The front of an equipment cart is closed by a removable sheet, against which a hanging teach pendant leans. Datum: centre of the opening, x right, y up.

- Opening: 720 × 665 mm. The fixing blocks lie 2.5 mm behind the frame's outer face, and the sheet must not stand proud of it.
- Blocks with M5 nuts: at x = 0 and ±275 on y = ±317.5; at y = 0 and ±247.5 on x = ±345.
- Pendant cable: a grommet for a 40 mm hole at (203, 282.5).
- Two rubber buffers at (−195, 118) and (25, 118), each held by an M5 screw from behind; the pendant presses on them with 3 N.
- Taken off by one person; edges safe to hold. 500 a year.

A flat sheet with fifteen holes is laser cut in one pass, with no tool to pay for; only its outer edges are broken afterwards. The load is only 3 N, so stiffness against rattling and easy handling matter more than strength. Aluminium 5052-H32, 1.5 mm thick, weighs 1.9 kg, and twelve screws round the edge keep it flat.

In the 2.5 mm recess that thickness leaves the face 1 mm below the frame, which protects the edges. The sheet measures 718 × 663 mm, 1 mm smaller than the opening on every side, and its corners are rounded at 2 mm.

All M5 holes are 5.5 mm, which takes up small errors in where the blocks sit. The cable's hole is 40 mm for its grommet, and the buffers' two holes are cut in the same pass. To take the sheet off, the pendant is unhooked and unplugged, since its cable runs through the sheet, and its hook is unscrewed from the upper rail, since it hangs 31 mm down in front of the sheet. The 1 mm gap lets no finger behind the sheet, so once the twelve screws are out, it is drawn out by its two buffers and slipped off the cable. Both faces get a 0.3 mm chamfer round the outline, so the panel can then be carried by its edges.

The part in CadQuery (millimetres):

```python
"""Front panel."""

from math import cos, radians, tan
import cadquery as cq

THIN_BREAK = 0.3
CLEARANCE = {2: 2.2, 2.5: 2.7, 3: 3.4, 4: 4.5, 5: 5.5, 6: 6.6, 8: 9}
CART_W, CART_H, CASTOR_H, PLATE_T, FLOOR_T, PANEL_T = 800, 912, 102, 5, 20, 1.5
CORNER = 40
RAIL_H = 60
FRAME_LOW, FRAME_TOP = CASTOR_H + FLOOR_T, CART_H - PLATE_T
OPEN_LOW, OPEN_TOP = FRAME_LOW + RAIL_H, FRAME_TOP - RAIL_H
OPEN_H, OPEN_MID = OPEN_TOP - OPEN_LOW, (OPEN_TOP + OPEN_LOW) / 2
LONG_RAIL = CART_W - 2 * CORNER
PANEL_GAP, PANEL_SUNK, PANEL_R, PANEL_SCREW, PANEL_EDGE, PANEL_END = 1, 1, 2, 5, 15, 85
GROMMET_AT = (203, 797)
GROMMET_HOLE = 40
BUFFER_D, BUFFER_L, BUFFER_SPAN = 20, 35, 220  # back the hanging pendant below its keys
PENDANT_T = 28
PENDANT_X = -85
PENDANT_Z = 718
PENDANT_OUT = 70
PENDANT_TILT = 5


def buffer_places():
    """On the front panel, where the back of the tilted pendant just meets the buffers."""
    tilt = radians(PENDANT_TILT)
    below = (PENDANT_OUT + PANEL_SUNK - PENDANT_T / cos(tilt) - BUFFER_L) / tan(tilt)
    return [(PENDANT_X + side * BUFFER_SPAN / 2, round(PENDANT_Z - below + BUFFER_D / 4 - OPEN_MID)) for side in (-1, 1)]


width, height = LONG_RAIL, OPEN_H
panel = (
    cq.Workplane("XY")
    .box(width - 2 * PANEL_GAP, height - 2 * PANEL_GAP, PANEL_T, centered=(True, True, False))
    .edges("|Z").fillet(PANEL_R)
    .faces("|Z").edges().chamfer(THIN_BREAK)
)

# three screws along each edge of the opening, then the grommet and the buffers
result = (
    panel.faces(">Z").workplane(origin=(0, 0, PANEL_T))
    .rarray(width / 2 - PANEL_END, height - 2 * PANEL_EDGE, 3, 2).hole(CLEARANCE[PANEL_SCREW])
    .rarray(width - 2 * PANEL_EDGE, height / 2 - PANEL_END, 2, 3).hole(CLEARANCE[PANEL_SCREW])
    .pushPoints([(GROMMET_AT[0], GROMMET_AT[1] - OPEN_MID)]).hole(GROMMET_HOLE)
    .pushPoints(buffer_places()).hole(CLEARANCE[PANEL_SCREW])
)
```
